- Two of these, one 55 mm above the other, guide the motor unit of a vortex mixer as it sinks 1.5 mm under a pressed tube. There must be no play and no rubbing.
- Datum: the part's centre, on the motor's axis. Flat clamps, 70 mm wide and 12 mm long, grip it at y = +30 (fixed) and y = -30 (moving), which leaves 48 mm free.
- M4 screws pass through both clamps at x = ±26. In the lower position an M5 screw also passes at x = 0, y = +30.
- The 42 mm motor dips through the lower one.
- Stiffness at the moving end: about 1.9 N/mm each, as the force that starts the mixer depends on it.
- Worst load: an estimated 52 N along the part, with the motor unit down on its stop.
- Spilt water and ethanol can reach it; 5 to 40 °C.
- Yearly need: 20,000.

A flat frame does this without a sliding joint: its two ends are clamped and its two side arms bend. The 50 x 48 mm window leaves the motor 4 mm at each side and 3 mm at each end.

The clamps set the arms' length at 48 mm. With arms 10 mm wide and 0.38 mm thick, the stiffness is 12 × 190,000 × 0.091 / 48³ = 1.9 N/mm. Thickness counts by its cube: 0.5 mm strip would give 4.3 N/mm.

At full travel the bending stress is 3 × 190,000 × 0.38 × 1.5 / 48² = 141 MPa, low for hard 301 strip, which also resists the spills. On the stop, the arms buckle at about 4π² × 190,000 × 0.091 / 48² = 300 N, well over 52 N.

It is stamped from strip with the arms along the grain. The window's corners have a 2 mm radius, because a sharp corner would concentrate stress at the arms' roots. Both ends have the same three holes, so one part fits either position and either way round.

The part in CadQuery (millimetres):

```python
"""Leaf spring. A flat frame: its ends are clamped and its two arms bend, at 1.9 N/mm."""

import cadquery as cq

LEAF_T = 0.38
LEAF_HALF = 35
LEAF_ARM = 10
LEAF_FREE = 48
BAR_W = 12
CLAMP_X = 26
CLAMP_Y = (LEAF_FREE + BAR_W) / 2
CLAMP_HOLE = 4.5
BALLAST_HOLE = 5.5


def bar_holes(y=0):
    return [((-CLAMP_X, y), CLAMP_HOLE), ((0, y), BALLAST_HOLE), ((CLAMP_X, y), CLAMP_HOLE)]


def leaf_plans():
    """Width, length and corner radius of the leaf and of its window."""
    return (2 * LEAF_HALF, LEAF_FREE + 2 * BAR_W, BAR_W / 2), (2 * (LEAF_HALF - LEAF_ARM), LEAF_FREE, 2)


def rounded_plate(width, length, radius):
    return (
        cq.Workplane("XY")
        .box(width, length, LEAF_T, centered=(True, True, False))
        .edges("|Z")
        .fillet(radius)
    )


outline, window = leaf_plans()
leaf = rounded_plate(*outline).cut(rounded_plate(*window))
for at, d in bar_holes(CLAMP_Y) + bar_holes(-CLAMP_Y):
    leaf = leaf.faces(">Z").workplane(origin=(0, 0, LEAF_T)).moveTo(*at).hole(d)

result = leaf
```
